A small hand-launched drone of up to 1.6 kg lands on its belly on grass at about 12 m/s, and the foam underneath needs a wearing surface; we build 6,000 a year. Stations run back from the nose. The belly stands above the ground line by 5.5 mm at station 48, 2.5 mm from 100 to 170, 4.5 mm at 225, 6.5 mm at 285 and 10.5 mm at 335. It is flat for about 37 mm each side of the centre, then rounds upward. A nose cap ends at station 37 and an air outlet starts at 400. The balance point is at station 277, and the aircraft must stand steadily on this part at that ground line. It works in sun, damp and grit, and every gram counts.

The surface must slide, stand sunlight and weigh almost nothing. I form it from 0.5 mm ASA sheet, which ends at about 0.4 mm over most of its area, and rout it all round. Its outline of 290 × 91 mm then weighs about 11 g (25,600 mm² × 0.4 mm × 1.07 g/cm³, before the ribs). Injection moulding could hardly fill so thin a sheet.

The heels of the two runners end thinner than the 0.4 mm drawn. Each is close to half a ball of 8 mm radius, which has twice the area of the flat sheet it comes from, so its wall averages only about 0.25 mm. The sheet must therefore be formed over a male tool: it touches the heels' tips first and leaves them thickest, where they rest and wear, and the flanks take the thinning.

It follows the belly line and is glued to the flat of the belly; its outer edges stand up to about 2 mm clear of the rounded corners. Twenty fore-and-aft ribs, 2.1 mm high, stiffen the sheet and take the wear. Between stations 100 and 170 they just reach the ground line. Behind, the belly has risen, so two teardrop runners, 32.5 mm either side of the centre, reach down about 8 mm at station 311. That is behind the balance point at 277, so the aircraft rests on front ribs and rear heels without tipping. The runners taper forward, to ride over grass.

The model, in CadQuery:

```python
"""Belly skid."""

from math import atan2, cos, degrees, radians, sin, sqrt
import cadquery as cq

FUSELAGE = [(26, 8.5, 75.5, 54, 47, 12), (48, 5.5, 81, 54.5, 48, 14), (100, 2.5, 90, 55.5, 48, 16), (170, 2.5, 94, 52, 47.5, 15),
            (225, 4.5, 96.5, 49.5, 46, 12), (285, 6.5, 99, 47, 44, 9), (335, 10.5, 101.5, 45.5, 43, 8), (400, 23, 104, 44, 42, 9),
            (450, 33.5, 103.5, 42.5, 41, 10), (500, 41, 103, 40.5, 39.5, 10), (550, 47, 102.5, 38, 37, 10), (630, 54, 102, 35, 34.5, 10)]
SKID_T, RIB_R, RIB_H = 0.4, 3, 2.1  # formed from 0.5 sheet
SKID = [(37, 37), (45.5, 50), (45.5, 210), (42, 327)]
SKID_NOTCH, SKID_CORNER = 323, 5  # middle of the hollow rear edge, and radius of its corners
PIP_Y, PIP_R, PIP_H = 317, 2.5, 1
RIBS = [(0, 48, 82), (0, 86, 168), (0, 172, 240), (0, 244, 313), (11.5, 84, 134), (11.5, 154, 204), (11.5, 225, 275),
        (21, 99, 149), (21, 169, 219), (21, 240, 290), (31, 113, 163), (31, 175, 213)]  # x, from, to
RUNNER, RUNNER_R, TOE_H = (32.5, 224, 311), (5.5, 8), 2  # teardrops; their heels lie behind the balance point, and it stands on them


def fair(rows, at):
    """The row at a station, on smooth curves that pass through the rows and never overshoot them."""
    k = min(max(sum(r[0] <= at for r in rows) - 1, 0), len(rows) - 2)
    step = rows[k + 1][0] - rows[k][0]
    t, row = (at - rows[k][0]) / step, [at]
    for i in range(1, len(rows[0])):
        rates = [(b[i] - a[i]) / (b[0] - a[0]) for a, b in zip(rows, rows[1:])]
        slopes = [rates[0], *(2 * p * q / (p + q) if p * q > 0 else 0 for p, q in zip(rates, rates[1:])), rates[-1]]
        row.append((1 + 2 * t) * (1 - t) ** 2 * rows[k][i] + t * (1 - t) ** 2 * step * slopes[k]
                   + t * t * (3 - 2 * t) * rows[k + 1][i] + t * t * (t - 1) * step * slopes[k + 1])
    return row


def spaced(first, last, count):
    return [first + (last - first) * k / (count - 1) for k in range(count)]


def both_sides(half):
    return [*half, *((-x, y) for x, y in reversed(half))]


def belly(y):
    return fair(FUSELAGE, y)[1]


def skid_slab(below, y0, y1, half, above=0):
    """A slab under the belly line."""
    top, bottom = ([(y, belly(y) + up) for y in spaced(y0, y1, 16)] for up in (above, -below))
    return (
        cq.Workplane("YZ", origin=(-half, 0, 0))
        .spline(top)
        .lineTo(*bottom[-1])
        .spline(bottom[::-1])
        .close()
        .extrude(2 * half)
    )


def polar(x, radius, angle):
    """A point on a circle centred on the axis at x."""
    return x + radius * cos(radians(angle)), radius * sin(radians(angle))


def skid_beads(inset):
    """The pip, the ribs and the two runners, so far inside the skid's outer face."""
    pip_z = belly(PIP_Y) - SKID_T - PIP_H + PIP_R
    beads = [cq.Workplane("YZ", origin=(0, PIP_Y, pip_z)).sphere(PIP_R - inset).val()]
    r = RIB_R - inset
    for x, y0, y1 in RIBS:
        end = (y1 - y0) / 2 - inset
        pitch = degrees(atan2(belly(y1) - belly(y0), y1 - y0))
        z = (belly(y0) + belly(y1)) / 2 - SKID_T - RIB_H + RIB_R
        rib = (
            cq.Workplane("YZ")
            .moveTo(-end, 0)
            .threePointArc((r - end - r * sqrt(0.5), r * sqrt(0.5)), (r - end, r))
            .lineTo(end - r, r)
            .threePointArc((end - r + r * sqrt(0.5), r * sqrt(0.5)), (end, 0))
            .close()
            .revolve(360, (0, 0, 0), (1, 0, 0))
            .rotate((0, 0, 0), (1, 0, 0), pitch)
        )
        beads += [rib.translate((at, (y0 + y1) / 2, z)).val() for at in {x, -x}]
    (x, y0, y1), (toe, heel) = RUNNER, RUNNER_R
    rise = heel - belly(y0) - toe + TOE_H
    runner = (
        cq.Workplane("YZ")
        .moveTo(y0 - y1 - toe + inset, 0)
        .threePointArc(polar(y0 - y1, toe - inset, 136.5), polar(y0 - y1, toe - inset, 93))
        .threePointArc(((y0 - y1) / 2, (toe + heel) / 2 + 0.3 - inset), polar(0, heel - inset, 93))
        .threePointArc(polar(0, heel - inset, 46.5), (heel - inset, 0))
        .close()
        .revolve(360, (0, 0, 0), (1, 0, 0))
        .rotate((0, 0, 0), (1, 0, 0), degrees(atan2(rise, y1 - y0)))
    )
    beads += [runner.translate((at, y1, heel)).val() for at in (x, -x)]
    return cq.Workplane().newObject(beads)


def skid_outline():
    return (
        cq.Workplane("XY")
        .polyline(both_sides(SKID[::-1]))
        .threePointArc((0, SKID_NOTCH), SKID[-1])
        .close()
        .extrude(30, both=True)
        .edges("|Z and >Y")
        .fillet(SKID_CORNER)
    )


y0, y1 = SKID[0][1] - 5, SKID[-1][1] + 12
skid = (
    skid_slab(SKID_T, y0, y1, 55, above=20)
    .union(skid_beads(0))
    .cut(skid_slab(0, y0 - 1, y1 + 1, 56, above=21))
    .cut(skid_beads(SKID_T))
    .intersect(skid_outline())
)

result = skid
```
